Each roller of a mecanum wheel turns on a fixed pin held between two plastic lugs. Measure from the middle of the pin.

- Two HK1010 needle bearings run directly on the pin, centred at ±68 mm. They need a hard, ground track of 10 mm, h6.
- The lugs have 10.1 mm holes, from 74.5 to 82.06 mm on each side.
- An M6 screw with washer closes one end, an M6 stud with washer and lock nut the other. Tightening them must not squeeze the lugs together.
- Worst load: 1,100 N at one lug, on an uneven floor.
- 180 are needed a year.

The needles decide the material: they have no inner ring, so the pin's surface is their track. I use 16MnCr5, case-hardened over its whole outside and ground to 10 h6. The threads start 72.06 mm from the middle and the bearings reach to 73 mm, so the outside must be hard over the threads too. Only the threads themselves are masked, and stay soft and tough.

Thick-walled tube with a 5 mm bore is already the tapping size for M6, so no deep drilling is needed. Each piece is sawn, tapped 10 mm deep at both ends, hardened, then ground on its diameter and to length. Square outer edges would catch on the needles when the pin is pushed through the bearings, so both ends have a 0.5 mm chamfer on the outside. It is turned before hardening, deep enough that 0.5 mm is left after grinding.

The length is 164.12 mm, equal to the distance over the lugs' outer faces. The washers therefore tighten against steel, and the pin, not the screws, carries the roller.

The lug's middle is 10.3 mm from the bearing's, so bending is 1,100 N × 10.3 mm = 11.3 Nm. On a 10 mm section with a 5 mm bore that gives 123 MPa.

The model, in FreeCAD:

```python
"""Roller pin. The needles' inner race, 10 h6, tapped M6 at both ends."""

import FreeCAD as App
import Part
from FreeCAD import Vector

PITCH = {3: 0.5, 4: 0.7, 5: 0.8, 6: 1, 12: 1.75}
BOLT_SEAT = 82
LAYER_STEP = 0.06  # by which the layers stand proud of the lugs' slanted faces
WASHER_SEAT = BOLT_SEAT + LAYER_STEP
NEEDLE = (10, 14, 10)
PIN_TAP_L = 10
PIN_L, PIN_BORE = 2 * WASHER_SEAT, 6 - PITCH[6]
LEAD_IN = 0.5  # lets the ends pass the needles; size after grinding

bottom = Vector(0, 0, -PIN_L / 2)
top = Vector(0, 0, PIN_L / 2)

p = Part.makeCylinder(NEEDLE[0] / 2, PIN_L, bottom)
p = p.makeChamfer(LEAD_IN, [e for e in p.Edges if isinstance(e.Curve, Part.Circle)])
p = p.cut(Part.makeCylinder(PIN_BORE / 2, PIN_L, bottom))
for end, inward in ((bottom, Vector(0, 0, 1)), (top, Vector(0, 0, -1))):
    p = p.cut(Part.makeCylinder(6 / 2, PIN_TAP_L, end, inward))

result = p
Part.show(result)
```
